An installer lays eight wires in this cap and presses it onto the jack's terminals in one go. It also anchors the cable. Datum: the jack's face and underside; mm.

- Socket: 13.4 x 12.8, centred 7.55 up, floor 20.6 back, rim 32 back.
- Terminals: eight, 1.9 x 0.4, tips 24.9 back, at 1.6 and 4.3 each side of centre, 2.65 and 12.45 up.
- Latch hook: 5 wide, underside 13.3 up, holding face 30.6 back; slits 1.3 wide beside it, 4.4 from centre.
- Cable clip: plate 13.4 wide and 1.7 thick, lowered from above at 33.05 back; sprung barbs at 0.6 pitch, 11.5 across.
- Wires 0.8 to 1.35 over insulation; jackets 5.5 to 7.5.
- Press 300 N, cable pull 50 N.
- It must not go in upside down.
- Jack no deeper than 42; V-0; 500,000 a year.

The wires have to lie across the terminals, so the nose is split into two jaws with four slots each. The slots are 1.35 wide for the thickest insulation, and nibs 0.7 apart hold the thinner ones. Pockets 0.6 thick let the terminals in, each across two slots.

Behind the jaws, a bulkhead has one funnelled passage of 3.6 x 2.8 for each pair, which keeps the pairs apart up to their terminals.

The flange seats on the socket's rim and takes the pliers. It holds a saddle of radius 4 with two grooves that bite the jacket. Grooves 1.9 wide guide the clip, and two racks of nine teeth catch its barbs.

A recess in the top takes the latch hook. Two keys on the top run in the slits beside it and block an upturned cap.

It is V-0 polycarbonate. Pockets and teeth lie along the mould's pull, so only the clip's grooves and the saddle's need a slide, from the top.

The model, in FreeCAD:

```python
"""Wire cap."""

import math

import FreeCAD as App
import Part
from FreeCAD import Vector

DRAFT = 0.5
LENGTH = 38.1
REAR, FRONT = 1, -1
BODY_W, BODY_H, BODY_L = 15.8, 18, 13
RIB_H = 0.25
EAR_END = 19.5
BOARD_T = 1.6
BOARD_BACK = BODY_L + BOARD_T
AXIS_Z, IDC_ROW, IDC_X = 7.55, 4.9, (-4.3, -1.6, 1.6, 4.3)
IDC_Z = (AXIS_Z - IDC_ROW, AXIS_Z + IDC_ROW)
IDC_T = 0.4
IDC_W = 1.9
IDC_L = 10.3
SOCKET_Y = (EAR_END + 0.2, 32)
FINGER_W, FINGER_GAP = 7.5, 1.3
HOOK_W, HOOK_Y, HOOK_Z, HOOK_PLAY = 5, 30.6, 13.3, 0.25
RAKE = 0.1  # of the hook's and the teeth's holding faces, so that a load draws them in
FUNNEL = 0.4  # lead-in on the cap's nose
CAP_W = 13.2
CAP_H = 12.6
CAP_Y = (20.8, LENGTH - RIB_H)
FLANGE_W = 15.8
CAP_Z = (AXIS_Z - CAP_H / 2, AXIS_Z + CAP_H / 2)
BULKHEAD_Y, CHAMBER_W, CHAMBER_Z = (25.8, 27.2), 10.6, (3.35, 11.75)
JAW_T, SPINE_T, SPINE_Y = 2.75, 1.05, 23
PASSAGE = (3.6, 2.8)  # width and height, for one twisted pair
WIRE_SLOT, WIRE_SEAT, POCKET_T, POCKET_LEAD = 1.35, 23, IDC_T + 0.2, 0.25
NIB_GAP, NIB_T = 0.7, 0.5  # two nibs in each slot bite into insulation of 0.8 to 1.35
CAP_KEY = (1, 0.8, 5.5)  # width, height and length
SADDLE_R, SADDLE_Z, SADDLE_W = 4, 2.6, 6  # for jackets of 5 to 8
BITE_W, BITE_H, BITE_Y = 4.4, 0.5, ((32.3, 33.1), (33.8, 34.6))  # two grooves in the saddle, whose rear edges bite the jacket
GUIDE_Y, GUIDE_W = (32.95, 34.85), 13.7
TOOTH_PITCH, TOOTH_H, TEETH, TOOTH_Z, WELL_Z = 0.6, 0.5, 9, 5.85, 1.6
RACK_END, SCALLOP_Z = 36.45, (4.6, 11.7)  # room for two fingers at the clip's tabs; above and below it the cap is pressed home
CLIP_DROP = 0.3
GUIDE_LEG_Z = 7.2


def across(y, length, width, zs, xs=(0,), way=REAR, taper=0):
    """Blocks across the jack at y, one about each x, that extend toward its rear or its front."""
    inset = length * math.tan(math.radians(taper))
    y0, y1 = sorted((y, y + way * length))
    a, b = (0, inset) if way == REAR else (inset, 0)
    z0, z1 = zs
    blocks = []
    for x in xs:
        x0, x1 = about(x, width)
        blocks.append(Part.makeWedge(x0 + a, y0, z0 + a, z0 + b, x0 + b, x1 - a, y1, z1 - a, z1 - b, x1 - b))
    return blocks


def rounded_outline(y, width, zs, x, radius):
    """A rectangle across the jack at y, with rounded corners."""
    (x0, x1), (z0, z1) = about(x, width), zs
    k = radius * (1 - math.sqrt(0.5))
    arcs = [
        Part.Arc(Vector(x1 - radius, y, z0), Vector(x1 - k, y, z0 + k), Vector(x1, y, z0 + radius)),
        Part.Arc(Vector(x1, y, z1 - radius), Vector(x1 - k, y, z1 - k), Vector(x1 - radius, y, z1)),
        Part.Arc(Vector(x0 + radius, y, z1), Vector(x0 + k, y, z1 - k), Vector(x0, y, z1 - radius)),
        Part.Arc(Vector(x0, y, z0 + radius), Vector(x0 + k, y, z0 + k), Vector(x0 + radius, y, z0)),
    ]
    edges = []
    for arc, following in zip(arcs, arcs[1:] + arcs[:1]):
        edges += [arc.toShape(), Part.LineSegment(arc.EndPoint, following.StartPoint).toShape()]
    return Part.Wire(edges)


def rounded_across(y, length, width, zs, radius, x=0, way=REAR, taper=DRAFT):
    """A tapered block across the jack at y, with rounded corners."""
    inset = length * math.tan(math.radians(taper))
    near = rounded_outline(y, width, zs, x, radius)
    far = rounded_outline(y + way * length, width - 2 * inset, (zs[0] + inset, zs[1] - inset), x, radius - inset)
    return Part.makeLoft([near, far], True, True)


def downward(z, depth, width, ys, xs, taper=0):
    """Blocks that extend downward from z, one about each x."""
    blocks = across(-z, depth, width, ys, xs, taper=taper)
    return [block.rotated(Vector(0, 0, 0), Vector(1, 0, 0), -90) for block in blocks]


def prism(points, direction):
    """A polygon, extruded."""
    return Part.Face(Part.makePolygon(points + points[:1])).extrude(direction)


def wire_slot(x, z, height, width):
    """A slot from the cap's front, with a round end."""
    r, front = width / 2, CAP_Y[0] - 1
    y = WIRE_SEAT + (WIRE_SLOT + width) / 4 - r
    end = Part.Arc(Vector(x - r, y, z), Vector(x, y + r, z), Vector(x + r, y, z))
    sides = Part.makePolygon(
        [Vector(x + r, y, z), Vector(x + r, front, z), Vector(x - r, front, z), Vector(x - r, y, z)]
    )
    return Part.Face(Part.Wire([end.toShape(), *sides.Edges])).extrude(Vector(0, 0, height))


def both(x):
    return -x, x


def mirrored(side):
    """A whole outline from the points of its right side."""
    return side + [(-x, z) for x, z in reversed(side)]


def about(middle, size):
    return middle - size / 2, middle + size / 2


def guide_grooves():
    """The two grooves in the cap's flange, in which the clip runs."""
    legs = downward(CAP_Z[1], CAP_Z[1] - GUIDE_LEG_Z + CLIP_DROP, 2, GUIDE_Y, both(GUIDE_W / 2 - 1), DRAFT)
    return legs + downward(CAP_Z[1], CAP_Z[1] - WELL_Z, 1.8, GUIDE_Y, both(CHAMBER_W / 2), DRAFT)


flange_l, rack_x = CAP_Y[1] - SOCKET_Y[1], CHAMBER_W / 2
cap = rounded_across(SOCKET_Y[1], SOCKET_Y[1] - CAP_Y[0], CAP_W, CAP_Z, 0.7, way=FRONT)
nose = min(cap.Faces, key=lambda face: face.CenterOfMass.y)
cap = cap.makeChamfer(FUNNEL, nose.Edges)
cap = cap.fuse(rounded_across(SOCKET_Y[1], flange_l, FLANGE_W, (0.2, CAP_Z[1]), 0.5))
cap = cap.cut(across(CAP_Y[1], CAP_Y[1] - RACK_END, BODY_W + 1, SCALLOP_Z, way=FRONT))

# Front: two jaws with a spine between them, wire slots, and a pocket across each pair of slots for its IDCs
low, high, lean = CAP_Z[0] + JAW_T, CAP_Z[1] - JAW_T, 0.05
bay = [(CAP_Y[0], low), (BULKHEAD_Y[0], low + lean), (BULKHEAD_Y[0], high - lean), (CAP_Y[0], high)]
bay = prism([Vector(-CAP_W, y, z) for y, z in bay], Vector(2 * CAP_W, 0, 0))
bay_edges = [e for e in bay.Edges if e.BoundBox.XLength > CAP_W and e.CenterOfMass.y > BULKHEAD_Y[0] - 0.1]
cap = cap.cut(bay.makeFillet(0.2, bay_edges))
cap = cap.fuse(
    across(BULKHEAD_Y[0], BULKHEAD_Y[0] - SPINE_Y, SPINE_T, about(AXIS_Z, high - low + 1), way=FRONT)
)
for z, height, width in ((0, BODY_H, NIB_GAP), (0, low - NIB_T, WIRE_SLOT), (high + NIB_T, JAW_T, WIRE_SLOT)):
    cap = cap.cut([wire_slot(x, z, height, width) for x in IDC_X])
r = (WIRE_SLOT - 0.15) / math.sqrt(2)
for x in IDC_X:
    corners = [(x + r, CAP_Y[0]), (x, CAP_Y[0] + r), (x - r, CAP_Y[0]), (x, CAP_Y[0] - r)]
    cap = cap.cut(prism([Vector(*corner, 0) for corner in corners], Vector(0, 0, BODY_H)))
pocket_w, pocket_x = IDC_X[3] - IDC_X[2] + IDC_W + 0.4, both(sum(IDC_X[2:]) / 2)
for z in IDC_Z:
    pocket_l = BOARD_BACK + IDC_L + 0.5 - CAP_Y[0]
    cap = cap.cut(across(CAP_Y[0], pocket_l, pocket_w, about(z, POCKET_T), pocket_x, taper=DRAFT))
    lead_ins = across(
        CAP_Y[0],
        2 * POCKET_LEAD,
        pocket_w + 2 * POCKET_LEAD,
        about(z, POCKET_T + 2 * POCKET_LEAD),
        pocket_x,
        taper=30,
    )
    cap = cap.cut(lead_ins)

# Rear: the cable's chamber and saddle, and a funnel for each pair
chamber_l = CAP_Y[1] - BULKHEAD_Y[1]
cap = cap.cut(across(CAP_Y[1], chamber_l, CHAMBER_W, CHAMBER_Z, way=FRONT, taper=DRAFT))
saddle = Part.makeCone(
    SADDLE_R, SADDLE_R - 0.1, chamber_l, Vector(0, CAP_Y[1], SADDLE_Z + SADDLE_R), Vector(0, -1, 0)
)
cap = cap.cut(saddle)
for ys in BITE_Y:
    cap = cap.cut(downward(AXIS_Z, AXIS_Z - SADDLE_Z + BITE_H, BITE_W, ys, [0]))
for z in about(AXIS_Z, PASSAGE[1] + SPINE_T):
    for x in both((PASSAGE[0] + SPINE_T) / 2):
        funnel = rounded_across(
            BULKHEAD_Y[1], BULKHEAD_Y[1] - BULKHEAD_Y[0], PASSAGE[0], about(z, PASSAGE[1]), 1, x, FRONT, taper=2
        )
        cap = cap.cut(funnel)

# Two keys, which run in the slits beside the finger and keep an upturned cap out, and the recess for the hook
key_x = both((FINGER_W + FINGER_GAP) / 2)
cap = cap.fuse(across(SOCKET_Y[1], CAP_KEY[2], CAP_KEY[0], about(CAP_Z[1], 2 * CAP_KEY[1]), key_x, FRONT, DRAFT))
lip, sole = HOOK_Y - HOOK_PLAY, HOOK_Z - 0.15
recess = [(lip - RAKE, sole), (SOCKET_Y[1], sole), (SOCKET_Y[1], CAP_Z[1]), (lip, CAP_Z[1])]
recess_w = HOOK_W + 0.4
cap = cap.cut(prism([Vector(-recess_w / 2, y, z) for y, z in recess], Vector(recess_w, 0, 0)))

# The clip's gate, its grooves, a well on each side of the saddle, and the two racks
cap = cap.cut(across(CAP_Y[1], flange_l, CHAMBER_W, (CHAMBER_Z[0], BODY_H), way=FRONT, taper=DRAFT))
for groove in guide_grooves():
    cap = cap.cut(groove)
well_x = both((rack_x + SADDLE_W / 2) / 2)
cap = cap.cut(
    across(CAP_Y[1], CAP_Y[1] - GUIDE_Y[0], rack_x - SADDLE_W / 2, (WELL_Z, AXIS_Z), well_x, FRONT, DRAFT)
)
root_x, levels = rack_x + TOOTH_H, [TOOTH_Z + k * TOOTH_PITCH for k in range(TEETH + 1)]
teeth = [point for z in levels for point in ((root_x, z + RAKE), (rack_x, z))][:-1]
side = [(rack_x - 1, AXIS_Z), (rack_x - 1, WELL_Z), (root_x, WELL_Z), *teeth, (root_x, BODY_H)]
racks = [Vector(x, CAP_Y[1], z) for x, z in mirrored(side)]
cap = cap.cut(prism(racks, Vector(0, -(CAP_Y[1] - GUIDE_Y[1] + 0.2), 0)))

result = cap.removeSplitter()
Part.show(result)
```
